- Function: the turning shoulder of a six-axis arm. It joins the upright axis J1 to the cross axis J2.
- Datum: where the axes meet; x forward, y left, z up.
- J1 reducer output, below: face at z = −184, 97 mm across, eight M8 on 72 mm. The fixed foot ends at z = −209.
- J2 reducer output: the same pattern, face at y = 110, looking left.
- Both give 333 N m at peak.
- The lower arm turns between y = −73 and the J2 reducer, from 100° back to 135° forward. Rubber buffers, 30 mm across with M8 studs, stop it at both ends.
- A separate right-hand cheek seats at y = −76, above z = −168, on three M6 and two 6 mm pins.
- Cables rise through J1 and leave to the right.
- J1 stop: an M10 screw hangs from the shoulder, 79 mm ahead of J1, and its head strikes a tooth on the foot. With J1 at zero, a 4 mm gauge pin goes through the shoulder into the foot at x = 82, y = 20.
- A cover closes the left cheek on six M3, and a lid the cable trough on two M4.
- Everything stays within 146 mm of the J1 axis.
- Ten a year, painted look.

This shape, hollow and with one tall cheek, would waste most of a solid block. At ten a year it is sand cast in A356, on its side, with two cores, one for the trough and the room over it and one for the cheek's pockets, and milled from five sides. Its sides have 1.5° of draft.

Only the left cheek is cast on. The right one is separate, so the lower arm can be lowered in and slid sideways onto its seat. Under each ring of eight M8 screws lie 12 mm of metal. At peak each screw's share is 333 / 0.036 / 8 = 1.2 kN, which the clamped joint carries by friction.

A 192 mm drum hangs round the J1 reducer and ends 2 mm above the foot. Over it a trough, 92 mm wide, leads the cables to the right.

In front, a 45° ramp lets the arm dip and carries one buffer. A lug behind carries the other, 103 mm from J2: 333 / 0.103 = 3.2 kN, or 4.6 MPa on the rubber. The cheek's outer corner lies 145.3 mm from J1.

CAD program (CadQuery, mm):

```python
"""Swing."""

import math
import cadquery as cq

PITCH = {2.5: 0.45, 3: 0.5, 4: 0.7, 5: 0.8, 6: 1, 8: 1.25, 10: 1.5, 12: 1.75}
TAP_DRILL = {2.5: 2.05, 3: 2.5, 4: 3.3, 5: 4.2, 6: 5, 8: 6.8, 10: 8.5, 12: 10.2}
CLEAR = {2.5: 2.9, 3: 3.4, 4: 4.5, 5: 5.5, 6: 6.6, 8: 9, 10: 11, 12: 13.5}
DRAFT = 1.5  # degrees, on sand castings
SLOPE = math.tan(math.radians(DRAFT))
LEAD_IN, PIN_GIVE = 0.5, 0.5


def tap(size, depth, plane, points=((0, 0),)):
    """Blind threads, drilled three pitches deeper."""
    places = cq.Workplane(plane).pushPoints(points)
    drilled = places.circle(TAP_DRILL[size] / 2).extrude(-depth - 3 * PITCH[size])
    return places.circle(size / 2).extrude(-depth).union(drilled)


def block(x0, x1, y0, y1, z0, z1):
    return cq.Workplane("XY").box(x1 - x0, y1 - y0, z1 - z0, centered=False).translate((x0, y0, z0))


def turned(profile):
    """Revolves a closed run of (diameter, z) about z."""
    return cq.Workplane("XZ").polyline([(d / 2, z) for d, z in profile]).close().revolve(360, (0, 0, 0), (0, 1, 0))


def side(y):
    """The plane of a side view: its x and y are the link's x and z."""
    return cq.Plane.named("XZ", origin=(0, y, 0))


def outline(circles, y, grow=0):
    """Arcs and tangents round circles (u, v, radius) that are listed anticlockwise."""
    def rim(c, a):
        return c[0] + (c[2] + grow) * math.cos(a), c[1] + (c[2] + grow) * math.sin(a)

    pairs = list(zip(circles, [*circles[1:], circles[0]]))
    normals = [math.atan2(b[1] - a[1], b[0] - a[0]) - math.acos((a[2] - b[2]) / math.dist(a[:2], b[:2])) for a, b in pairs]
    wire = cq.Workplane(side(y)).moveTo(*rim(circles[0], normals[-1]))
    for k, (a, b) in enumerate(pairs):
        start, end = normals[k - 1], normals[k]
        wire = wire.threePointArc(rim(a, start + (end - start) % math.tau / 2), rim(a, end)).lineTo(*rim(b, end))
    return wire.close()


def drafted(levels, true_at):
    """Side outlines (circles, y) that have their size at y = +-true_at and are widest at the parting, y = 0."""
    wires = [outline(circles, y, (true_at - abs(y)) * SLOPE).val() for circles, y in levels]
    return cq.Workplane(obj=cq.Solid.makeLoft(wires, True))


def radial(centre, radius, angle):
    return centre[0] + radius * math.cos(math.radians(angle)), centre[1] + radius * math.sin(math.radians(angle))


SHOULDER_H = 399
RIM = 8
PILOT = 2
SIZE_32 = {"od": 138, "out_z": 25, "out_d": 97, "out_pcd": 72, "out_holes": 8, "out_screw": 8}
J1_STOP = {"radius": 79, "depth": 8}
J2_BUFFER = (30, 15, 8, 10)
GAUGE_D = 4
GAUGE = {"J1": (82, 20)}
FOOT_H = 190
CHEEK = [(0, 0, 74), (-42, -136, 30), (42, -136, 30)]
CHEEK_IN = 76
CHEEK_OUT = 125
CHEEK_WEB = 122
DRUM_D, DRUM_RECESS, TROUGH_W, TROUGH_TOP = 192, 178, 92, -112
J1_SEAT = FOOT_H - SHOULDER_H
SWING_FACE = J1_SEAT + SIZE_32["out_z"] - PILOT
SWING_FLOOR = SWING_FACE + PILOT + 12
CHEEK_BOLTS, LID_SCREWS = [(54, -144), (-54, -144), (-54, -123)], [(-58, -30), (-58, 30)]
CHEEK_DOWELS = [(56, -157), (-56, -157)]
CHEEK_SCREWS = [(CHEEK[0], 40), (CHEEK[0], 140), ((21, -68, 52), 0), ((-21, -68, 52), 180), (CHEEK[1], 265), (CHEEK[2], 275)]
HOUSING_SEAT = -168
CHEEK_RELIEF = (63, 119, -158, -92)  # x from, y to, z from and to: room for the lower arm's belt housing while the front buffer gives
RAMP_X, STOP_LUG_AT, STOP_LUG_Y = 32.5, (-103, 37, -96), (-6, 54)  # the ramp in front and the lug behind carry the J2 buffers
STOP_LUG = [(-116, -97, 4), (-116, -104, 4), (-70, -146, 4), (-73, -118, 4), (-88, -97, 4)]
LUG_STEP = (21, -101)  # y and z: room for a hatch on the lower arm's back while the rear buffer gives
J2_BUFFER_SEATS = [
    cq.Plane((RAMP_X + 30, 0, TROUGH_TOP - 30), (0, 1, 0), (1, 0, 1)),
    cq.Plane(STOP_LUG_AT, (1, 0, 0), (0, 0, 1)),
]
GATE_FLATS = {"swing": 95}  # where the runners are milled off
J2_SEAT = 85  # where the J2 reducer's housing sits on the lower arm


def rim_points(screws):
    return [radial(circle, circle[2] - RIM / 2, angle) for circle, angle in screws]


def swing_gap():
    """Room for the lower arm, which dips to 45 degrees under the level."""
    points = [(-120, TROUGH_TOP), (RAMP_X, TROUGH_TOP), (RAMP_X + 54, TROUGH_TOP - 54), (120, TROUGH_TOP - 54), (120, 120), (-120, 120)]
    return cq.Workplane(side(CHEEK_IN)).polyline(points).close().extrude(200)


def swing_form():
    root = [CHEEK[0], *[(x, z - 12, r) for x, z, r in CHEEK[1:]]]
    levels = [(root, -CHEEK_IN - 3), (root, 0), (root, DRUM_D / 2 + 4), (CHEEK, CHEEK_OUT - 2), (CHEEK, CHEEK_OUT)]
    lug = drafted([(STOP_LUG, y) for y in (STOP_LUG_Y[0], 0, STOP_LUG_Y[1])], STOP_LUG_Y[1])
    low = J1_SEAT + 2
    drum = turned([(0, low), (DRUM_D, low), (DRUM_D, SWING_FLOOR - 6), (120, SWING_FLOOR + 2), (0, SWING_FLOOR + 2)])
    return drafted(levels, CHEEK_OUT).cut(swing_gap()).union(lug).union(drum)


def swing_room(past=1):
    trough = block(-TROUGH_W / 2, TROUGH_W / 2, -CHEEK_IN - 3, CHEEK_IN - 8, SWING_FLOOR + 3, TROUGH_TOP + 12)
    room = trough.edges("|Y").fillet(5)
    room = room.union(outline(CHEEK, CHEEK_OUT + past, -RIM).extrude(CHEEK_OUT + past - CHEEK_WEB - 2))
    for x in (-31, 31):  # pockets beside the cheek's rib
        room = room.union(block(x - 27, x + 27, CHEEK_IN + 9, CHEEK_OUT, -152, -80).edges("|Y").fillet(16))
    return room


def reducer_seat(unit, recess, plane):
    """Recess, fitting bore with its lead-in, and screw holes for a reducer's output."""
    out_d = unit["out_d"]
    room = turned([
        (0, 34), (recess, 34), (recess, 0),
        (out_d + 2 * LEAD_IN, 0), (out_d, -LEAD_IN), (out_d, -PILOT),
        (40, -PILOT), (40, -PILOT - 12), (88, -PILOT - 12), (88, -24), (0, -24),
    ])
    holes = (
        cq.Workplane("XY")
        .polarArray(unit["out_pcd"] / 2, 0, 360, unit["out_holes"])
        .circle(CLEAR[unit["out_screw"]] / 2)
        .extrude(-20)
    )
    return cq.Workplane(obj=room.union(holes).val().moved(cq.Location(plane)))


swing = swing_form().cut(swing_room())

under = cq.Plane((0, 0, SWING_FACE), (1, 0, 0), (0, 0, -1))
inner = side(J2_SEAT + SIZE_32["out_z"] - PILOT)
for at, recess in ((under, DRUM_RECESS), (inner, SIZE_32["od"] + 3)):
    swing = swing.cut(reducer_seat(SIZE_32, recess, at))

floor = cq.Workplane("XY", origin=(0, 0, SWING_FACE))
swing = swing.cut(floor.moveTo(J1_STOP["radius"], 0).circle(5).extrude(14))
swing = swing.cut(floor.moveTo(*GAUGE["J1"]).circle(GAUGE_D / 2).extrude(14))

swing = swing.cut(block(-100, 100, -100, -CHEEK_IN, HOUSING_SEAT, 0))
swing = swing.cut(block(GATE_FLATS["swing"], 100, -20, 20, J1_SEAT, SWING_FLOOR))
x, y, *z = CHEEK_RELIEF
swing = swing.cut(block(x, 80, CHEEK_IN - 10, y, *z).edges("|X").fillet(9))

swing = swing.cut(tap(6, 12, side(-CHEEK_IN), CHEEK_BOLTS))
hole, slot = CHEEK_DOWELS
swing = swing.cut(cq.Workplane(side(-CHEEK_IN)).moveTo(*hole).circle(3).extrude(-6.5))
# the second of two dowels gives along x, and only keeps the piece from turning
swing = swing.cut(cq.Workplane(side(-CHEEK_IN)).pushPoints([slot]).slot2D(2 * PIN_GIVE + 6, 6).extrude(-6.5))

outer = cq.Plane((0, CHEEK_OUT, 0), (1, 0, 0), (0, 1, 0))  # its y points down
swing = swing.cut(tap(3, 7, outer, [(u, -v) for u, v in rim_points(CHEEK_SCREWS)]))
swing = swing.cut(tap(4, 8, cq.Plane.named("XY", origin=(0, 0, TROUGH_TOP)), LID_SCREWS))

swing = swing.cut(block(-125, -75, -10, CHEEK_IN - 10, STOP_LUG_AT[2], 0))
swing = swing.cut(block(-125, -75, -10, LUG_STEP[0], LUG_STEP[1], 0))
for seat in J2_BUFFER_SEATS:
    swing = swing.cut(tap(J2_BUFFER[2], J2_BUFFER[3] + 2, seat))

result = swing
```
